- Ties together the feet of a conveyor's tall stand.
- Neighbours: two sleeves, 50 mm square, whose inner faces are 713 mm apart at the bar's axis. Each leans inward by 4° towards the top.
- A diagonal of 40 mm square tube lands on the bar's upper face, 200 mm from the middle towards the near side, at 34° to the bar.
- Worst load: a push of 300 N at the conveyor's head becomes 470 N at the top of the stand, and 570 N along the diagonal.
- The sleeves and the diagonal are plain steel and get their zinc bath once the stand is together.
- One a conveyor, 60 a year.

I use 40 × 40 × 2 mm square tube in S235. It matches the diagonal's width, and on a 50 mm sleeve it leaves 5 mm each side for the weld.

The diagonal presses down with 570 × sin 34° = 320 N, about 157 mm from one end. That makes 39 Nm, and with 3,540 mm³ the stress is 11 MPa. The size comes from the welds, not from strength.

Both ends are sawn at 4° in opposite directions, so the bar is longer below than above and closes on the leaning sleeves without a gap. Its length on the axis is 713 mm.

Welded in, the tube is a closed space, which is dangerous in a zinc bath. A 12 mm hole 25 mm from each end lets zinc and air through.

CAD program (CadQuery, mm):

```python
"""Tall crossbar, drawn along z from its far end; x points up."""

from math import cos, radians, sin, tan
import cadquery as cq

SHEET = 3
THICK = 8
HEAD_R = 10
VENT = 12  # lets the zinc in and out of a weldment
SLOPE = 30
DRUM_HEIGHT = 236
INSIDE = 268  # from the middle to the rails
OUTSIDE = INSIDE + SHEET
DRUM_D = 120
RAIL_BOTTOM = -92
SLEEVE, LEG, BRACE, WALL, TUBE_R = 50, 44, 40, 2, 3  # precision tube; the sleeves' inner seam is scarfed, and lies on the bolts' side
SLACK = (SLEEVE - LEG) / 2 - WALL  # a bolt pins each tube in its sleeve; on the tall stand a second presses it across this
HEAD_S = 1880
LEAN = 27
SPLAY = 4
TONGUE_DROP = 4
TALL_BAR = 175


def turned(x, y, angle):
    a = radians(angle)
    return cq.Vector(x * cos(a) - y * sin(a), x * sin(a) + y * cos(a))


DRUM_R = DRUM_D / 2
HEAD_Z = DRUM_HEIGHT + DRUM_R + turned(HEAD_S, RAIL_BOTTOM, SLOPE).y
LEG_TOP = cq.Vector(OUTSIDE + THICK + HEAD_R, -TONGUE_DROP) + turned(SLEEVE / 2 - SLACK - HEAD_R, 0, SPLAY)
LEG_L = ((HEAD_Z - THICK) / cos(radians(LEAN)) + LEG_TOP.y) / cos(radians(SPLAY))
LEG_FOOT = LEG_TOP + turned(0, -LEG_L, SPLAY)


def between(along, size):
    """Where the far leg's inner face lies in the stand's plane."""
    return LEG_FOOT + cq.Vector(-size / (2 * cos(radians(SPLAY))), 0) + turned(0, along, SPLAY)


BAR_END = between(TALL_BAR, SLEEVE - 2 * SLACK)

length = 2 * BAR_END.x


def bar(size, radius):
    """Rounded square bar along z, overlong at both ends."""
    return (
        cq.Workplane("XY", origin=(0, 0, -BRACE))
        .rect(size, size)
        .extrude(length + 2 * BRACE)
        .edges("|Z")
        .fillet(radius)
    )


# the mitres slope along x
rise = BRACE * tan(radians(SPLAY))
mitred = (
    cq.Workplane("XZ")
    .polyline([(-BRACE, -rise), (BRACE, rise), (BRACE, length - rise), (-BRACE, length + rise)])
    .close()
    .extrude(BRACE, both=True)
)

vents = (
    cq.Workplane("XZ", origin=(0, -BRACE / 2, 0))
    .pushPoints([(0, 25), (0, length - 25)])
    .circle(VENT / 2)
    .extrude(10, both=True)
)

result = (
    bar(BRACE, TUBE_R)
    .cut(bar(BRACE - 2 * WALL, TUBE_R - WALL))
    .intersect(mitred)
    .cut(vents)
)
```
